- Drive end of a motorised slide: holds the motor, leaves the coupling within reach and takes the screw's thrust.
- Datum: motor flange face, Z = 0, on the screw's axis; Y toward the slide's cover.
- Motor: 60 mm square, 50 mm pilot 3 mm high, four M5 screws on a 70 mm circle.
- Coupling: 32 mm in diameter, Z = 10 to 46, with side clamp screws.
- Bearing pair: 32 mm outside, Z = 58 to 78, held by an M36 × 1.5 ring that ends at Z = 91.
- Locknut on the screw: 22 mm in diameter, Z = 50 to 58, put on from the motor's end before the coupling.
- Slide profile: begins at Z = 91, 82 mm wide, its underside at Y = −50. M5 threads at X = ±35, Y = −44 and 11; 4 mm pins at X = ±22, Y = −44.
- Cover: lies at Y = 32 and laps back to Z = 71, with M4 screws at X = ±18, Z = 81.
- Thrust up to 2,100 N both ways; motor torque up to 1.9 N m. 40 a year.

Thrust and motor torque part ways here, and the shape follows. The thrust passes through the solid rear part into a 20 mm cap that bolts to the profile. Only the motor's weight and 1.9 N m pass through the front, so that can be open: two crossing windows, 36 mm wide and 42 mm long, leave four posts of 12 × 12 mm. A key then reaches the coupling from any side.

It is milled from one block of 6061. The bearing seat and the cap's face are cut from the same end, which sets the screw square to the profile. The bearings rest on a shoulder of 188 mm², loaded with 2,100 / 188 = 11 MPa.

The cap is 82 mm wide like the profile and rises to Y = 32 to carry the cover. One pin hole is round and the other a slot, so the lantern returns to the same axis after service. The posts take the motor's M5 screws, 15 mm deep.

The model, in CadQuery:

```python
"""Lantern. Carries a stage motor on four posts, and the screw's thrust bearings."""

import math
import cadquery as cq

LEAD_IN = 0.5  # chamfer at bores and spigots
MOTOR_W = 60
MOTOR_PILOT = 50
MOTOR_PCD = 70
BOLT_AT = MOTOR_PCD / 2 * math.cos(math.radians(45))
COUPLING_D = 32
BEARING_AT = 58
BEARING_W = 20
BEARING_D = 32
RING_THREAD = 36
DRIVE_L = 91
RING_THREAD_L = 11
PILOT_DEEP = 4
UNIT_W = 82
UNIT_BASE = -50
UNIT_TOP = 32
UNIT_PORTS = [(x, y) for x in (-35, 35) for y in (-44, 11)]
UNIT_DOWELS = [(-22, -44), (22, -44)]
UNIT_DOWEL_DEEP = 7
LANTERN_CAP = 20
LANTERN_WINDOW = (36, 10, 52)
UNIT_COVER_LAP = 20
UNIT_COVER_SCREW_X = 18
PITCH = {3: 0.5, 4: 0.7, 5: 0.8, 6: 1, 8: 1.25, 10: 1.5, 12: 1.75}
CLEARANCE = {3: 3.4, 4: 4.5, 5: 5.5, 6: 6.6, 8: 9, 10: 11, 12: 13.5}
LOW = (True, True, False)


def tapped(points, d, depth):
    """Cuts blind threads with their core holes at the points on the stack."""
    pitch = PITCH[d]
    return points.cboreHole(d - pitch, d, depth, depth + math.ceil(2.5 * pitch))


def bearing_bores():
    """The motor's pilot, the coupling's room, the bearing seat and the ring's thread."""
    pilot, coupling, shoulder = MOTOR_PILOT / 2, COUPLING_D / 2 + 2, BEARING_D / 2 - 2
    seat, core, ring = BEARING_D / 2, RING_THREAD / 2 - 0.75, RING_THREAD / 2
    seat_end = BEARING_AT + BEARING_W - 1.5
    profile = [
        (0, 0),
        (pilot + LEAD_IN, 0),
        (pilot, LEAD_IN),
        (pilot, PILOT_DEEP),
        (coupling, PILOT_DEEP),
        (coupling, BEARING_AT - 5),
        (shoulder, BEARING_AT - 5),
        (shoulder, BEARING_AT),
        (seat, BEARING_AT),
        (seat, seat_end - LEAD_IN),
        (seat + LEAD_IN, seat_end),
        (core, seat_end),
        (core, DRIVE_L - RING_THREAD_L),
        (ring, DRIVE_L - RING_THREAD_L),
        (ring, DRIVE_L),
        (0, DRIVE_L),
    ]
    return cq.Workplane("XZ").polyline(profile).close().revolve(360, (0, 0, 0), (0, 1, 0))


def unit_cap(z):
    return (
        cq.Workplane("XY", origin=(0, (UNIT_BASE + UNIT_TOP) / 2, z))
        .box(UNIT_W, UNIT_TOP - UNIT_BASE, LANTERN_CAP, centered=LOW)
        .edges("|Z")
        .fillet(2)
    )


def lantern_window():
    width, start, end = LANTERN_WINDOW
    return (
        cq.Workplane("XY", origin=(0, 0, start))
        .box(width, 2 * MOTOR_W, end - start, centered=LOW)
        .edges("|Y")
        .fillet(6.5)
    )


lantern = (
    cq.Workplane("XY")
    .box(MOTOR_W, MOTOR_W, DRIVE_L - LANTERN_CAP, centered=LOW)
    .edges("|Z")
    .fillet(3)
    .union(unit_cap(DRIVE_L - LANTERN_CAP))
    .cut(lantern_window())
    .cut(lantern_window().rotate((0, 0, 0), (0, 0, 1), 90))
    .cut(bearing_bores())
)

# motor screws
lantern = tapped(
    lantern.faces("<Z")
    .workplane(origin=(0, 0, 0))
    .rect(2 * BOLT_AT, 2 * BOLT_AT, forConstruction=True)
    .vertices(),
    5,
    15,
)

lantern = (
    lantern.faces(">Z")
    .workplane(origin=(0, 0, DRIVE_L))
    .pushPoints(UNIT_PORTS)
    .hole(CLEARANCE[5], LANTERN_CAP)
)

# a reamed hole at the first point, and at the second a slot that points to it
# and takes up the error of their distance
lantern = (
    lantern.faces(">Z")
    .workplane(origin=(0, 0, DRIVE_L))
    .pushPoints(UNIT_DOWELS[:1])
    .cskHole(4, 4 + 2 * LEAD_IN, 90, UNIT_DOWEL_DEEP)
    .faces(">Z")
    .workplane(origin=(0, 0, DRIVE_L))
    .pushPoints(UNIT_DOWELS[:1])
    .hole(4 - 0.2, UNIT_DOWEL_DEEP + 0.5)
    .faces(">Z")
    .workplane(origin=(0, 0, DRIVE_L))
    .pushPoints(UNIT_DOWELS[1:])
    .slot2D(4 + 2, 4 + 0.02)
    .cutBlind(-UNIT_DOWEL_DEEP)
)

# cover screws
lantern = tapped(
    lantern.faces(">Y")
    .workplane(origin=(0, UNIT_TOP, DRIVE_L - UNIT_COVER_LAP / 2))
    .pushPoints([(-UNIT_COVER_SCREW_X, 0), (UNIT_COVER_SCREW_X, 0)]),
    4,
    8,
)

result = lantern
```
